Nitrogen leaves an in-line heater and enters a plastic spray bar. The two sit on different supports, so the link must seal and still let them move. One per machine, 120 a year.

- Heater side: male R1/4 taper thread, 8 mm engaged, bore 8, stainless steel, up to 80 °C.
- Bar side: a plain 14 mm bore, 10 deep, with a countersunk mouth, on the same axis.
- The bar's end face moves about 0.8 mm along the axis as it warms.
- O-ring available: 10.5 × 2.
- The face of the heater's hexagon, where its thread begins, stands 15 mm from the bar's end face when cold.
- 150 l/min of clean nitrogen at 2.4 bar. The link must not narrow the 8 mm bore or shed particles.
- It is tightened on the heater with a spanner.

A taper thread wedges its socket open, and a hot plastic socket would creep and leak. This joint is therefore steel on steel: an adapter turned from 316L and electropolished, since clean gas runs through it.

The other end slides. A spigot of 13.9 × 10 enters the 14 mm bore, with the O-ring in a groove of 10.8 root diameter. That leaves 1.6 mm for the 2 mm cord, a squeeze of 20%. Under the groove, 1.4 mm of wall remains round the 8 mm bore.

The body is 20 across and 14 long. With the heater 15 mm away, its shoulder stands 1 mm off the bar, more than the 0.8 mm of movement. Two flats of 17, milled on the half next to the heater, take the spanner and leave 1.9 mm over the thread.

The model, in FreeCAD:

```python
"""Heater adapter. Steel on steel at the heater's taper thread; z = 0 is the spigot's shoulder."""

import FreeCAD as App
import Part
from FreeCAD import Vector

PITCH = {3: 0.5, 4: 0.7, 5: 0.8, 6: 1, 8: 1.25, 9.73: 0.907, 12: 1.5, 13.16: 1.337, 16: 1.5}
BSP_4TH = 13.16
GALLERY_D = 8
SPIGOT_D = 14
SPIGOT_L = 10
SPIGOT_PLAY = 0.1
SPIGOT_ROOT = 10.8
SPIGOT_RING_Z = -6
ADAPTER_D = 20
ADAPTER_L = 14
ADAPTER_FLATS = 17
ADAPTER_TAP = 9.5
GROOVE_W = {1: 1.5, 2: 2.6, 3: 4}  # ISO 3601-2 O-ring grooves, by cord
UP = Vector(0, 0, 1)
DOWN = Vector(0, 0, -1)


def turn(points):
    """Revolves a half section of (radius, z) about z."""
    corners = [Vector(r, 0, z) for r, z in points]
    profile = Part.Face(Part.makePolygon(corners + corners[:1]))
    return profile.revolve(Vector(0, 0, 0), UP, 360)


def block(xs, ys, zs):
    size = [abs(b - a) for a, b in (xs, ys, zs)]
    return Part.makeBox(*size, Vector(min(xs), min(ys), min(zs)))


def drill(shape, point, way, d, depth):
    return shape.cut(Part.makeCylinder(d / 2, depth, point, way))


def tap(shape, point, way, d, depth):
    """Blind tapped hole; the core hole runs two pitches further."""
    shape = drill(shape, point, way, d, depth)
    return drill(shape, point, way, core_hole(d, PITCH[d]), depth + 2 * PITCH[d])


def core_hole(d, pitch):
    return round(d - pitch + 0.01, 1)


def groove(shape, root, z, width):
    """A groove round the outside, down to the diameter root."""
    return shape.cut(turn([(root / 2, z - width / 2), (root / 2 + 4, z - width / 2), (root / 2 + 4, z + width / 2), (root / 2, z + width / 2)]))


bore, spigot, body = GALLERY_D / 2, (SPIGOT_D - SPIGOT_PLAY) / 2, ADAPTER_D / 2
piece = turn([(bore, -SPIGOT_L), (spigot - 0.5, -SPIGOT_L), (spigot, 1 - SPIGOT_L), (spigot, 0), (body, 0), (body, ADAPTER_L), (bore, ADAPTER_L)])
piece = groove(piece, SPIGOT_ROOT, SPIGOT_RING_Z, GROOVE_W[2])
piece = tap(piece, Vector(0, 0, ADAPTER_L), DOWN, BSP_4TH, ADAPTER_TAP)
for side in (-1, 1):
    piece = piece.cut(block((side * ADAPTER_FLATS / 2, side * ADAPTER_D), (-body, body), (ADAPTER_L / 2, ADAPTER_L)))

result = piece
Part.show(result)
```
